This is the front end of a servo motor: it bolts to the machine and locates the shaft. Datum: mounting face and axis, in mm.

- Mounting: 55 square, pilot 40 h6 × 2.5, four 5.8 holes on a 63 circle at 45°.
- The body tube begins 8.5 behind the datum, with a bore 50 × 6 deep, then 47, and M3 threads at (15, 23.3), (−23.3, 15), (−15, −23.3), (23.3, −15). M3 × 10 heads must stay below the mounting face. O-ring 47 × 1.5.
- Shaft seal 22 × 7, from 1 behind.
- Ball bearing 28 × 8, from 10.5 behind; 218 N radial, 50 N axial. The shaft's circlip, 12 × 1, goes on from the front, before the seal, and lies against the inner ring.
- A brake with a 28 mm pilot 2.5 long must clamp the bearing's outer ring. Its four M2.5 screws lie on a 40 circle, every 90° from 0°; it resists 1 N m.
- Oil in front; dust and water jets outside.
- 2,000 a year for four years.

Seats on both sides, pockets and lugs suit a die casting in A380, and 8,000 pieces share the die. The lathe then cuts the pilot, spigot, seal seat and bearing seat.

The bearing seat is 10.3 mm deep. Bearing and brake pilot together take 8 + 2.5 = 10.5 mm, so the brake's flange stops 0.2 mm short of the shield and its screws truly clamp the ring. The 218 N presses on the seat with 218 / (28 × 8) = 1 MPa.

The M3 heads sit in pockets 6 mm deep that open through the flange's sides, with 2.5 mm of metal under them. Four lugs on the bearing hub take the brake's screws.

The spigot's groove is 47.6 mm across. In the 50 mm bore that leaves 1.2 mm for a 1.5 mm cord, a squeeze of 20 %. A ring-shaped hollow between seal boss and pilot keeps the walls from becoming one thick mass.

CAD program (FreeCAD, mm):

```python
"""Front shield."""

import math
import FreeCAD as App
import Part
from FreeCAD import Vector

SIDE = 55
FLANGE_T, FLANGE_CORNER = 8.5, 4
STOCK = 0.5
DRAFT_DEEP = 1.9
LEAD = 0.5  # lead-in of seats and spigots
BREAK = 0.3  # broken edges
PILOT_D, PILOT_L = 40, 2.5
MOUNT_PCD, MOUNT_HOLE = 63, 5.8
REGISTER_D = 50
SPIGOT_L = 5
SPIGOT_PLAY = 0.03
GROOVE_D = 47.6
GROOVE_W = 2
GROOVE_AT = 1.2
TIE_ALONG, TIE_OUT = 15, 23.3
FRONT_TIES = [(TIE_ALONG, TIE_OUT), (-TIE_OUT, TIE_ALONG), (-TIE_ALONG, -TIE_OUT), (TIE_OUT, -TIE_ALONG)]
FRONT_POCKET_W, FRONT_POCKET_L = 6.2, 6
CLEAR = {2.5: 2.9, 3: 3.4}  # clearance holes
PITCH = {2.5: 0.45, 3: 0.5, 4: 0.7, 6: 1}
Z_TUBE = -FLANGE_T
SEAL_D, SEAL_W, Z_SEAL = 22, 7, -1  # its sprung lip faces the oil in front
WEB_D = 20
FRONT_BEARING = (12, 28, 8)  # 6001
Z_FRONT_BEARING = -10.5
FRONT_HUB_D, Z_FRONT_HUB = 34.5, -20.8
SEAL_BOSS_D, PILOT_BORE, FRONT_CORE_L = 27, 34.5, 4.5
SPIGOT_BORE, REAR_CORE_Z = 43, -7.5
BRAKE_PCD = 40
BRAKE_ANGLES = (0, 90, 180, 270)
BRAKE_LUG_W, BRAKE_THREAD_L, BRAKE_DRILL_L = 5.6, 6.2, 7.6


def polar(r, angle):
    return r * math.cos(math.radians(angle)), r * math.sin(math.radians(angle))


MOUNTS = [polar(MOUNT_PCD / 2, a) for a in (45, 135, 225, 315)]
BRAKE_SCREWS = [polar(BRAKE_PCD / 2, a) for a in BRAKE_ANGLES]


def turned(points):
    """Half a section through (radius, height) points, revolved about Z."""
    corners = [Vector(r, 0, z) for r, z in points]
    face = Part.Face(Part.makePolygon(corners + corners[:1]))
    return face.revolve(Vector(0, 0, 0), Vector(0, 0, 1), 360)


def lean(length, draft):
    return length * math.tan(math.radians(draft))


def ring_core(points, z):
    """A turned core with its edges at height z rounded."""
    core = turned(points)
    return core.makeFillet(1, [e for e in core.Edges if abs(e.CenterOfMass.z - z) < 0.01])


def outline(centres, r, z):
    """A closed outline with corners of radius r round these centres, given counter-clockwise."""
    points = [Vector(x, y, z) for x, y in centres]
    edges = []
    for i, centre in enumerate(points):
        before, after = centre - points[i - 1], points[(i + 1) % len(points)] - centre
        start = math.atan2(before.y, before.x) - math.pi / 2
        end = math.atan2(after.y, after.x) - math.pi / 2
        middle = start + (end - start) % (2 * math.pi) / 2
        a, b, c = [centre + Vector(r * math.cos(t), r * math.sin(t), 0) for t in (start, middle, end)]
        edges.append(Part.Arc(a, b, c).toShape())
        edges.append(Part.LineSegment(c, c + after).toShape())
    return Part.Wire(edges)


def drafted(centres, r, z, height, draft):
    """A prism upward from z that narrows by the draft."""
    return Part.makeLoft([outline(centres, r, z), outline(centres, r - lean(height, draft), z + height)], True, True)


def tapped(d, thread_l, drill_l):
    """A blind tapped hole, upward from z = 0."""
    core = (d - PITCH[d]) / 2
    return turned([(0, 0), (d / 2, 0), (d / 2, thread_l), (core, thread_l), (core, drill_l), (0, drill_l + lean(core, 20))])


SPIGOT_R = (REGISTER_D - SPIGOT_PLAY) / 2

# a spigot with its O-ring groove, from its root to its end
SPIGOT = [(r, Z_TUBE - h) for r, h in [
    (SPIGOT_R, 0), (SPIGOT_R, GROOVE_AT), (GROOVE_D / 2, GROOVE_AT), (GROOVE_D / 2, GROOVE_AT + GROOVE_W),
    (SPIGOT_R, GROOVE_AT + GROOVE_W), (SPIGOT_R, SPIGOT_L - LEAD), (SPIGOT_R - LEAD, SPIGOT_L)]]


def side_pocket(x, y, width):
    """A round-ended pocket for a screw head, open to the nearest side."""
    heading = (0 if x > 0 else 180) if abs(x) > abs(y) else (90 if y > 0 else 270)
    dx, dy = polar(width, heading)
    return drafted([(x, y), (x + dx, y + dy)], width / 2, -FRONT_POCKET_L, FRONT_POCKET_L + 1, -4)


FRONT_SEAT = [(FRONT_BEARING[1] / 2 + LEAD, Z_FRONT_HUB), (FRONT_BEARING[1] / 2, Z_FRONT_HUB + LEAD), (FRONT_BEARING[1] / 2, Z_FRONT_BEARING), (WEB_D / 2 + 2, Z_FRONT_BEARING),
              (WEB_D / 2, Z_FRONT_BEARING + 1), (WEB_D / 2, Z_SEAL - SEAL_W)]
SEAL_SEAT = [(SEAL_D / 2 + BREAK, 0), (SEAL_D / 2, -1), (SEAL_D / 2, Z_SEAL - SEAL_W)]
PILOT = [(PILOT_D / 2 - LEAD, PILOT_L), (PILOT_D / 2 - 0.005, PILOT_L - LEAD), (PILOT_D / 2 - 0.005, 0)]

# flange, its corners rounded with radius 1 at the parting face
a = SIDE / 2 - 1
b = SIDE / 2 - FLANGE_CORNER + 1 - math.sqrt(2)
flange = drafted([(a, -b), (a, b), (b, a), (-b, a), (-a, b), (-a, -b), (-b, -a), (b, -a)],
                 1 - lean(STOCK, 1.6), Z_TUBE, FLANGE_T, 1.6)

# pilot, spigot and hub
inside = (SEAL_BOSS_D + PILOT_BORE) / 4
body = turned([(0, Z_FRONT_HUB), (BRAKE_PCD / 2, Z_FRONT_HUB), (BRAKE_PCD / 2, Z_TUBE - SPIGOT_L),
               *reversed(SPIGOT), *reversed(PILOT), (inside, PILOT_L), (inside, 0), (0, 0)])
shield = flange.fuse(body).removeSplitter()

# the core between hub and spigot
back = Z_FRONT_HUB - STOCK
hub_root = FRONT_HUB_D / 2 + lean(REAR_CORE_Z - back, 1.5)
deep = REAR_CORE_Z - back + 2
rear_core = ring_core([(hub_root, REAR_CORE_Z), (SPIGOT_BORE / 2, REAR_CORE_Z), (SPIGOT_BORE / 2 + lean(deep, 4), REAR_CORE_Z - deep),
                       (hub_root - lean(deep, 1.5), REAR_CORE_Z - deep)], REAR_CORE_Z)
shield = shield.cut(rear_core)

# the pilot is a ring round the seal's boss
high = FRONT_CORE_L + PILOT_L + 3
front_core = ring_core([(SEAL_BOSS_D / 2 + 0.4, -FRONT_CORE_L), (PILOT_BORE / 2 - 0.4, -FRONT_CORE_L), (PILOT_BORE / 2 - 0.4 + lean(high, 4), high - FRONT_CORE_L),
                        (SEAL_BOSS_D / 2 + 0.4 - lean(high, 5), high - FRONT_CORE_L)], -FRONT_CORE_L)
shield = shield.cut(front_core)

# lugs for the brake's screws
inner, outer = FRONT_HUB_D / 2 - 2, (BRAKE_PCD + BRAKE_LUG_W) / 2
lugs = [drafted([polar(inner + BRAKE_LUG_W / 2, angle), polar(outer - BRAKE_LUG_W / 2, angle)],
                BRAKE_LUG_W / 2 + lean(STOCK, DRAFT_DEEP), Z_FRONT_HUB, REAR_CORE_Z + 1 - Z_FRONT_HUB, -DRAFT_DEEP)
        for angle in BRAKE_ANGLES]
shield = shield.multiFuse(lugs).removeSplitter()

# seats for seal and bearing
shield = shield.cut(turned([(0, Z_FRONT_HUB), *FRONT_SEAT, *reversed(SEAL_SEAT), (0, 0)]))

for x, y in FRONT_TIES:
    shield = shield.cut(side_pocket(x, y, FRONT_POCKET_W - 0.4))
for x, y in BRAKE_SCREWS:
    shield = shield.cut(tapped(2.5, BRAKE_THREAD_L, BRAKE_DRILL_L).translated(Vector(x, y, Z_FRONT_HUB)))
for x, y in MOUNTS:
    shield = shield.cut(Part.makeCylinder(MOUNT_HOLE / 2, FLANGE_T + 2, Vector(x, y, Z_TUBE - 1)))
for x, y in FRONT_TIES:
    shield = shield.cut(Part.makeCylinder(CLEAR[3] / 2, FLANGE_T + 2, Vector(x, y, Z_TUBE - 1)))

result = shield.removeSplitter()
Part.show(result)
```
